The radiator of a 1,650 kVA generator set stands ahead of the engine's skid on two bearers, of which this is the right one. Its rear end meets a lifting plate, the datum: the skid's end ties in at 660 mm, the radiator's M20 bolts stand at 880, 1,000 and 1,560 mm, a spring mount's M20 stud enters from below at 1,430 mm, and the damper's open blades come to 1,647 mm. Cross ties end against its inner side, 880 mm from the set's centre line, with all bolts on a line at 922 mm and radiator feet 70 mm wide; mount and feet are 160 mm apart in height, the mount pushes up with about 11.2 kN (estimate), and 40 are built a year.

The bearer must be 160 mm high, offer a flat seat above and below, and let both kinds of bolt be tightened. A channel 160 × 80 × 8 in S235 does that. Its back faces inward, where the ties need a flat face, and its open side faces outward, so a spanner reaches the nuts of the radiator and of the mount inside it. The 80 mm flange carries the full width of the radiator's feet.

The mount pushes 770 mm ahead of the skid's end. Even without the radiator's weight to relieve it, that is 11.2 kN × 0.77 m = 8.6 kNm, or 73 MPa on 117 cm³.

The length is 1,610 mm: 50 mm beyond the last bolt and about 37 mm short of the damper's blades. The holes are 22 mm for M20, three in the upper flange and one in the lower. For one piece per set, sawing and drilling stock channel is all it takes.

The part in OpenSCAD (millimetres):

```openscad
// Right radiator bearer. x runs from its front end to its rear end, which meets the lifting plate at x = 1610.
// BEARER_X, MOUNT_AT and RADIATOR_X are places in the whole set.

$fn = 96;

CLEAR_20 = 22;  // clearance hole for M20
BEARER = [80, 160, 8];  // width, height, wall
BEARER_X = [2750, 4360];
BEARER_Y = 880;
MOUNT_AT = [2930, 922];
RADIATOR_X = 3300;
RADIATOR_FEET = [-500, 60, 180];
RADIATOR_FOOT_Y = 922;
eps = 0.1;

module channel_section(w, h, wall) {
    polygon([
        [0, 0], [w, 0], [w, wall], [wall, wall],
        [wall, h - wall], [w, h - wall], [w, h], [0, h]
    ]);
}

// A hole up through a flange whose underside is at z = 0.
module flange_hole() {
    translate([0, 0, -eps])
        cylinder(d = CLEAR_20, h = BEARER[2] + 2 * eps);
}

module left_radiator_bearer() {
    difference() {
        rotate([90, 0, 90])
            linear_extrude(BEARER_X[1] - BEARER_X[0])
                channel_section(BEARER[0], BEARER[1], BEARER[2]);

        translate([MOUNT_AT[0] - BEARER_X[0], MOUNT_AT[1] - BEARER_Y, 0])
            flange_hole();

        for (x = RADIATOR_FEET)
            translate([RADIATOR_X + x - BEARER_X[0], RADIATOR_FOOT_Y - BEARER_Y, BEARER[1] - BEARER[2]])
                flange_hole();
    }
}

module right_radiator_bearer() {
    mirror([0, 1, 0])
        left_radiator_bearer();
}

right_radiator_bearer();
```
